- Locks two folding screwdrivers open, holds them shut, and frees them under a thumb from below.
- Datum: the drivers' pivot; x forward, y up.
- Rocks on a 2.97 mm pin at (10.5, -5.5), between 1 mm walls 6.2 mm apart.
- Open drivers, side by side, present a notch below the pivot: shoulder at x -1.65, opposite flank near x 0.2 sloped 6°, floor at y -5.0. Between positions their tangs are round, radius 6.5 mm.
- Folded drivers need a rest at (10.5, -2.8). Their tangs then present a ramp above the tooth, from (-2.7, -5.9) up to (-1.2, -5.0); pressing up on it holds them shut.
- Both walls have notches open downward from y -4.9, x -1.8 to 0.6. Their lower edges can stop the lever near x 19.
- A leaf spring 3 mm wide presses down near x 30.5, with up to about 25 N.
- Thumb force: 30 N or less.
- Load: 2 N·m on a driver, about 340 N along x at the notch.
- Sweat, lint. 60,000 a year.

The 340 N must not reach the spring. The tooth therefore sits almost level with the pin, and the load passes less than 1 mm from the pin's axis. The tooth's 6° flank wedges in the notch and is too shallow to be pushed out.

The body is 5.9 mm wide, so one tooth serves both drivers. Ears widen the tooth to 8 mm and lie in the walls' notches, where they back up the pin in an overload. The hub, 2.7 mm in radius, is the rest for the folded drivers.

The spring bears on a rounded bead 20 mm ahead of the pin. On the underside, a raised pad 22 mm long takes the thumb. Its front end is about 19 mm from the pin, nearly as far as the bead, so the thumb needs little more there than the spring's own force. But a thumb that covers the front 15 mm of the pad acts only about 12 mm from the pin, and against 25 N would need 25 × 20 / 12 = 42 N, where 30 N is allowed. The leaf spring's designer is therefore asked to thin it from 1.2 to 1.05 mm, and to shorten its rivet to match: its force falls with the cube of the thickness, to about 17 N, and the thumb's to about 28 N. The folded drivers are then held shut with a third less force too; the open ones are held by the tooth's flank, not by the spring. The spring's underside stays where it is, so the bead needs no change. Small lugs meet the walls' lower edges and end the travel.

Ears, lugs and pad at several widths suit metal injection moulding in 420, hardened to about 50 HRC, with a ground bore.

CAD program (OpenSCAD, mm):

```openscad
// Lock lever, drawn locked. The solid's origin is on the pin's axis, at mid-width; the coordinates below are from the drivers' pivot.

$fn = 96;

PIN_AT = [10.5, -5.5];
PIN_D = 3;
CAM_R = 6.5;
CAM_STOP = 1.65;
// the lever's tooth, which wedges between the shoulder and a flank of this taper
TOOTH_Y = 5.4;
TOOTH_FRONT = 0.2;
TOOTH_TAPER = 6;
HUB_R = 2.7;  // the folded drivers lie on the lever's hub, and its tooth presses them shut by a ramp
// the ears of its tooth lie in the walls' notches, and a lug under each wall ends its travel
LEVER_W = 5.9;
EAR_W = 8;
TOOTH_ROOT = -CAM_R - 0.35;
// corners are [x, y, fillet radius]
TOOTH = [
    [TOOTH_FRONT + (-TOOTH_ROOT - TOOTH_Y) * tan(TOOTH_TAPER), TOOTH_ROOT, 0.2],
    [TOOTH_FRONT, -TOOTH_Y, 0.2],
    [-CAM_STOP, -TOOTH_Y, 0.2],
    [-CAM_STOP, TOOTH_ROOT, 0.2]
];
BEAD_AT = [30.5, -8.6];
BEAD_R = 0.75;
LUG_AT = [18.8, -8.05];
LUG_R = 0.6;
UNDERSIDE = [[7, -8.1], [BEAD_AT.x, -9.3]];
LEVER = [
    each TOOTH,
    [-1.2, -8.6, 1],
    [2.5, -8.6, 6],
    [each UNDERSIDE[0], 6],
    [each UNDERSIDE[1], 0],
    [BEAD_AT.x, -8.3, 0],
    [PIN_AT.x, -5.9, 0],
    [5, -5.6, 3],
    [1.5, TOOTH_ROOT, 2]
];
PAD_L = 22;
PAD_W = 4.2;
PAD_H = 0.5;

bore = PIN_D;

rear = UNDERSIDE[0] - PIN_AT;
front = UNDERSIDE[1] - PIN_AT;
along = front - rear;

function unit(v) = v / norm(v);
function xy(c) = [c.x, c.y];

// the arc of radius r that rounds corner p between its neighbours a and b
function fillet(a, p, b, r) =
    let (
        u = unit(a - p),
        v = unit(b - p),
        half = acos(u * v) / 2,
        centre = p + unit(u + v) * r / sin(half),
        side = sign(cross(-u, v)),
        start = atan2(-u.y, -u.x) - 90 * side,
        turn = 180 - 2 * half,
        steps = max(2, ceil($fn * turn / 360))
    )
    [for (i = [0 : steps])
        let (angle = start + side * turn * i / steps)
        centre + r * [cos(angle), sin(angle)]];

module outline(corners) {
    n = len(corners);
    polygon([
        for (i = [0 : n - 1])
            let (p = xy(corners[i]), r = corners[i][2])
            each (r > 0
                ? fillet(xy(corners[(i + n - 1) % n]), p, xy(corners[(i + 1) % n]), r)
                : [p])
    ]);
}

module lever() {
    linear_extrude(height = LEVER_W, center = true)
        difference() {
            translate(-PIN_AT) {
                outline(LEVER);
                translate(PIN_AT) circle(r = HUB_R);
                translate(BEAD_AT) circle(r = BEAD_R);
            }
            circle(d = bore);
        }
}

module ears() {
    linear_extrude(height = EAR_W, center = true)
        translate(-PIN_AT) outline(TOOTH);
}

module lugs() {
    linear_extrude(height = EAR_W, center = true)
        translate(LUG_AT - PIN_AT) circle(r = LUG_R);
}

module pad() {
    translate((rear + front) / 2)
        rotate([90, 0, atan2(along.y, along.x)])
            linear_extrude(height = 2 * PAD_H, center = true)
                hull()
                    for (s = [-1, 1])
                        translate([s * (PAD_L - PAD_W) / 2, 0]) circle(d = PAD_W);
}

union() {
    lever();
    ears();
    lugs();
    pad();
}
```
